This part joins a small two-finger gripper to the tool flange of a robot arm. Take the flange's centre as datum, with x along the fingers' opening. The flange is 40 mm across and has four M2.5 threads on a 31 mm circle at 45° to x, and two 2 mm pins on the same circle on the y axis, standing 2.5 mm proud. The gripper stands on two M3 standoffs at x = ±15 mm, whose studs are 4 mm long. A cable bush for an 8 mm hole passes through the centre, and two shell halves close round the edge in a 41.3 mm recess. The hand carries 0.5 kg held 120 mm from the flange, and takes 1.4 N m about y when it holds a cap. Dry indoor use; 24 a year.

A flat disc does everything asked here, so I cut it by laser from 4 mm 6061 and finish the holes in a jig. The thickness follows from the standoffs: their studs find thread over their whole length. At their full 4 mm they would have no gap to the flange behind: a stud 0.1 mm too long, or a plate 0.1 mm too thin, stops on the flange before the standoff's shoulder seats on the disc. So I have the studs filed to 3.5 mm and deburred before they go in, which leaves 0.5 mm to the flange and still more than a diameter of thread. In capping, 1.4 N m over their 30 mm spacing pulls one and pushes the other with 47 N, which is little for an M3 thread in aluminium.

The disc is 41 mm across, which leaves 0.15 mm all round in the shell's recess. The pin holes are reamed to 2.05 mm, so the pins set the gripper's angle and the four 2.7 mm screw holes only clamp. The middle hole is 8 mm for the cable bush.

CAD program (FreeCAD, mm):

```python
"""Gripper base."""

import math
import FreeCAD as App
import Part
from FreeCAD import Vector

CLEAR = {2: 2.2, 2.5: 2.7, 3: 3.4, 4: 4.5, 5: 5.5, 6: 6.6, 8: 9}
SLIP = 0.05


def polar(diameter, angles):
    return [(diameter / 2 * math.cos(math.radians(a)), diameter / 2 * math.sin(math.radians(a))) for a in angles]


def spaced(count, first=0):
    return [first + 360 / count * k for k in range(count)]


OUTPUT_ANGLES = spaced(4, 45)

WRIST_JOINT = dict(dowel=2, way=4)
TOOL_CIRCLE = 31
TOOL_SCREW = 2.5
TOOL_PINS = polar(TOOL_CIRCLE, (90, 270))
GRIPPER_BASE = (41, 4)
GRIPPER_PILLARS = [(-15, 0), (15, 0)]  # M3 threads for the standoffs, whose studs are filed to 3.5 to clear the flange


def holes(spots, diameter):
    """Through holes along z."""
    return [Part.makeCylinder(diameter / 2, 400, Vector(x, y, -200)) for x, y in spots]


diameter, thick = GRIPPER_BASE
base = Part.makeCylinder(diameter / 2, thick)
base = base.cut(
    holes(polar(TOOL_CIRCLE, OUTPUT_ANGLES), CLEAR[TOOL_SCREW])
    + holes(GRIPPER_PILLARS, 3)
    + holes(TOOL_PINS, WRIST_JOINT["dowel"] + SLIP)
    + holes([(0, 0)], 2 * WRIST_JOINT["way"])
)

result = base
Part.show(result)
```
